A 10 kg sliding glass pane hangs on two wire ropes, one at each top corner. This part joins rope and glass.

Datum: the centre of a 10 mm hole in the glass, 35 mm below the top edge.
- The glass is 5 mm thick. A foam pad, 1 mm thick when pressed, lies on each face, and a 7 mm long bush in the hole takes an M5 bolt.
- The rope is 2 mm thick and rises straight above the hole in the glass's mid-plane. It ends in a swaged sleeve, 5 mm in diameter and 8 mm long.
- A runner on the pane's side edge begins 13.3 mm from the datum.
- At the top of its travel the pane is stopped by this part, against a rubber buffer 51 mm above the datum.
- Load: 50 N steady; allow 500 N when the counterweight jerks.
- Damp wiping with ethanol; 1600 a year.

The rope must pull in the glass's own plane, or it would bend the pane at its hole. So the clamp is an inverted U that straddles the glass, with the rope through the middle of its crown.

It is folded from 1.52 mm stainless 304. The legs are 7 mm apart, the length of the bush: the bolt tightens steel on bush, and the pads get their set squeeze whatever the torque. A width of 26 mm spreads the grip and just clears the runner.

The crown's top is 51 mm above the bolt, 16 mm over the glass. That leaves room for the 8 mm sleeve below it, and gives the buffer a flat face to meet. At 500 N the crown, taken as a free beam 8.5 mm long, sees about 117 MPa beside its 2.4 mm rope hole. The bolt's 5.5 mm holes are cut flat; the rope hole, close to both bends, is drilled after folding so that it stays round.

CAD program (build123d, mm):

```python
"""Rope clamp."""

from build123d import *

T, T_TOP, T_CLIP, T_PLATE = 1.21, 1.52, 1.9, 4.76  # stock sheet: 18, 16 and 14 gauge, 3/16 inch
BEND_R = {T: 1.5, T_TOP: 1.6, T_CLIP: 2, T_PLATE: 5}  # inside radii
CLEAR = {3: 3.4, 4: 4.5, 5: 5.5, 6: 6.6}  # clearance holes
GLASS = 5
ROPE = 2
CLAMP_W = 26
CLAMP_RISE = 16
CLAMP_HOLE_Z = 35
PAD_FITTED = 1
BUSH_L = GLASS + 2 * PAD_FITTED
CLAMP_TOP, ROPE_HOLE = CLAMP_HOLE_Z + CLAMP_RISE, ROPE + 0.4


def folded(points, length, t=T, plane=Plane.XY):
    """Sheet bent along a centre line, as long to either side of the line's plane."""
    with BuildPart() as sheet:
        with BuildSketch(plane):
            with BuildLine():
                FilletPolyline(*points, radius=BEND_R[t] + t / 2)
            trace(line_width=t)
        extrude(amount=length / 2, both=True)
    return sheet.part


def bores(points, d, depth=2 * T_PLATE, plane=Plane.XY):
    """Round holes to subtract, as deep to either side of a plane."""
    with BuildPart() as holes:
        with BuildSketch(plane):
            with Locations(*points):
                Circle(d / 2)
        extrude(amount=depth, both=True)
    return holes.part


def make_clamp_blank():
    """Straddles the glass; its bolt is on the y axis."""
    y, crown = (BUSH_L + T_TOP) / 2, CLAMP_TOP - T_TOP / 2
    with BuildPart() as clamp:
        add(folded([(-y, -CLAMP_W / 2), (-y, crown), (y, crown), (y, -CLAMP_W / 2)], CLAMP_W, T_TOP, Plane.YZ))
        add(bores([(0, 0)], CLEAR[5], plane=Plane.XZ), mode=Mode.SUBTRACT)
    return clamp.part


with BuildPart() as clamp:
    add(make_clamp_blank())
    add(bores([(0, 0)], ROPE_HOLE, plane=Plane.XY.offset(CLAMP_TOP)), mode=Mode.SUBTRACT)

result = clamp.part
```
